Inside a sampler's housing, an upright wall carries the circuit board and ties the roof to the base plate. Datum: base plate's top at the wall's left front corner; x right, y rearward, z up, mm.

- Base plate: M4 threads at (20,13), (115,13), (210,13).
- Roof underside at z=291.5; its M4 screws come down at (12,11) and (74,11).
- Board, on 10 mm standoffs in front: x=18 and 132, z=100 and 186.
- Cable passages with standard 16 mm grommets: (x=65,z=48) and (x=173,z=146).
- Cable clip behind, M3: x=207, z=250. Its cable rises through the roof at (215,11).

A snagged cable pulls the clip rearward with 28 N. Room: x=−10 to 230. Each screw must go in without a hand on the wall's other side. Dry; 300 a year.

This is a sheet-metal job: one blank of 2 mm 5052, laser-cut and bent twice, with no tooling. It is 225 mm wide and 291.5 mm high, with 20 mm flanges pointing rearward at foot and top.

The foot has 4.5 mm holes for the base screws. The top flange and the clip's place take clinch nuts, and the board's four holes take clinched standoffs, so nobody has to hold a nut behind the wall.

The top flange stops 87 mm from the left. It is needed only at the two roof screws, and further right it would block the cable that rises to the roof.

Even if the foot alone held the wall, the snagged cable would bend it with 28 x 250 = 7,000 N mm. Over 225 x 2² / 6 = 150 mm³ that is 47 MPa, about a quarter of the sheet's yield.

The model, in CadQuery:

```python
"""Bulkhead. The brief's datum lies at (-215, 134, 12) here; the axes point the same way."""

import cadquery as cq

CLEAR = {2.5: 2.9, 3: 3.4, 4: 4.5, 5: 5.5}  # clearance holes, ISO 273 medium
SHEET, BEND_R = 2, 2.5  # brackets and panels

FOOT_H = 6
BASE_T = 6
DECK = FOOT_H + BASE_T  # top of the base plate
HOUSING_TOP = 309
HOUSING_WALL = 3.5
HATCH_T = 2
ROOF_SCREWS = [(-203, 145), (-141, 145)]
ROOF_SEAT = HOUSING_TOP - HATCH_T - HOUSING_WALL
GLAND = (0, 145)  # the clip's cable leaves the roof here, by a hole that passes its plugs
ARCH_CLAMP_REACH = 8
BULKHEAD_Y, ARCH_CLAMP_Z = 134, (314.5, 262)
ARCH_CLAMP = (GLAND[0] - ARCH_CLAMP_REACH, ARCH_CLAMP_Z[1])
BULKHEAD_X, BULKHEAD_FLANGE, BULKHEAD_SHOULDER, BULKHEAD_TAB_X = (-215, 10), 20, 296, -128
BULKHEAD_SECTION = [
    (BULKHEAD_Y + BULKHEAD_FLANGE, DECK),
    (BULKHEAD_Y, DECK),
    (BULKHEAD_Y, ROOF_SEAT),
    (BULKHEAD_Y + BULKHEAD_FLANGE, ROOF_SEAT),
    (BULKHEAD_Y + BULKHEAD_FLANGE, ROOF_SEAT - SHEET),
    (BULKHEAD_Y + SHEET, ROOF_SEAT - SHEET),
    (BULKHEAD_Y + SHEET, DECK + SHEET),
    (BULKHEAD_Y + BULKHEAD_FLANGE, DECK + SHEET),
]
BULKHEAD_SCREWS = [(x, BULKHEAD_Y + 13) for x in (-195, -100, -5)]
GROMMETS = [(-150, 60), (-42, 158)]
GROMMET_HOLE = 16
STANDOFF_D, CLINCH_D = 4.2, 5.4
CLINCH_NUTS = {3: (4.2, 6.3, 1.5), 4: (CLINCH_D, 7.9, 2)}  # shank, body and height, by thread
BOARD_W = 124
BOARD_H = 96
BOARD = (-140, 155)
BOARD_SCREWS = [
    (BOARD[0] + i * (BOARD_W / 2 - 5), BOARD[1] + j * (BOARD_H / 2 - 5))
    for i in (-1, 1)
    for j in (-1, 1)
]


def drill(workplane, points, d):
    """Holes that run through one sheet against the workplane's normal."""
    return workplane.pushPoints(points).circle(d / 2).extrude(-SHEET)


base_flange = cq.Workplane("XY", origin=(0, 0, DECK + SHEET))
roof_flange = cq.Workplane("XY", origin=(0, 0, ROOF_SEAT))
web = cq.Workplane("XZ", origin=(0, BULKHEAD_Y, 0))

bulkhead = (
    cq.Workplane("YZ", origin=(BULKHEAD_X[0], 0, 0))
    .polyline(BULKHEAD_SECTION)
    .close()
    .extrude(BULKHEAD_X[1] - BULKHEAD_X[0])
)
# bends: inside corners, then outside corners
bulkhead = bulkhead.edges("|X").edges(">>Y[1]").fillet(BEND_R)
bulkhead = bulkhead.edges("|X").edges("<Y").fillet(BEND_R + SHEET)

shoulder = cq.Workplane("XY", origin=(BULKHEAD_TAB_X, BULKHEAD_Y, BULKHEAD_SHOULDER)).box(
    BULKHEAD_X[1] - BULKHEAD_TAB_X,
    BULKHEAD_FLANGE,
    ROOF_SEAT - BULKHEAD_SHOULDER,
    centered=False,
)

bulkhead = (
    bulkhead.cut(shoulder)
    .cut(drill(base_flange, BULKHEAD_SCREWS, CLEAR[4]))
    .cut(drill(roof_flange, ROOF_SCREWS, CLINCH_D))
    .cut(drill(web, GROMMETS, GROMMET_HOLE))
    .cut(drill(web, BOARD_SCREWS, STANDOFF_D))
    .cut(drill(web, [ARCH_CLAMP], CLINCH_NUTS[3][0]))
)

result = bulkhead
```
